Needed: the crosspiece that joins a stand's upright rod to its horizontal arm and lets each be moved and locked by hand. The datum is the upright's axis, at the arm's height.

- Upright: ground 12 mm stainless rod, vertical.
- Arm: the same rod stock, running fore and aft, with its axis 23 mm to the left.
- Each rod is locked by a bought star knob, the upright's from the right and the arm's from the left. The knob has a 14 mm hub and an M6 stud standing out 10 mm.
- At 1 N·m on a knob, its rod must hold 100 N lengthwise.
- The arm carries 15 N, up to 234 mm ahead of the upright.
- Screw tips will mark the rods, and the marks must not jam the sliding.
- Wiped with water and 70% ethanol.
- Yearly quantity 1,500.

The stud's 10 mm length governs the ends. Each end face lies 12.5 mm from its rod's axis, so the tip touches the rod while the hub is still 3.5 mm away. The hub can never take the force meant for the rod. Between face and bore there is 6.4 mm of M6 thread, about one diameter.

At 1 N·m the tip presses with some 830 N. With friction of 0.15 at the tip and the opposite wall, that holds about 250 N.

The bores are 12.2 mm. The play has to be here, because the rods are ground stock, and with 0.5 mm chamfers at the mouths it lets the marks pass. After the chamfers the upright bears over 23 mm and the arm over 27 mm.

The block measures 48 × 28 × 24 mm, milled from aluminium 6061-T6, tumbled and anodised. The two bores are separated by 10.8 mm of metal.

The model, in OpenSCAD:

```openscad
// Block. The origin is its centre, midway between the rods:
// the upright's axis is at x = 11.5 and the arm's at x = -11.5, with x to the right and z up.

$fn = 96;

m6 = 6;
block_l = 48;
block_w = 28;
block_h = 24;
bore_pitch = 23;
bore_d = 12.2;  // the play goes in the bore, as the rods are ground stock, and lets the studs' marks pass
edge = 0.5;  // chamfer on the block's edges, and lead-in at its bores
eps = 0.01;

module outline() {
    hull() {
        square([block_l - 2 * edge, block_w], center = true);
        square([block_l, block_w - 2 * edge], center = true);
    }
}

module body() {
    hull() {
        linear_extrude(block_h - 2 * edge, center = true)
            outline();
        linear_extrude(block_h, center = true)
            offset(delta = -edge)
                outline();
    }
}

// Through bore along z, with a lead-in at both ends
module bore(length) {
    cylinder(h = length + 2 * eps, d = bore_d, center = true);
    for (end = [0, 1])
        mirror([0, 0, end])
            translate([0, 0, length / 2 - edge])
                cylinder(h = edge + eps, r1 = bore_d / 2, r2 = bore_d / 2 + edge + eps);
}

difference() {
    body();

    translate([bore_pitch / 2, 0, 0])
        bore(block_h);
    translate([-bore_pitch / 2, 0, 0])
        rotate([90, 0, 0])
            bore(block_w);

    for (side = [1, -1])
        rotate([0, side * 90, 0])
            translate([0, 0, bore_pitch / 2])
                cylinder(h = (block_l - bore_pitch) / 2 + eps, d = m6);
}
```
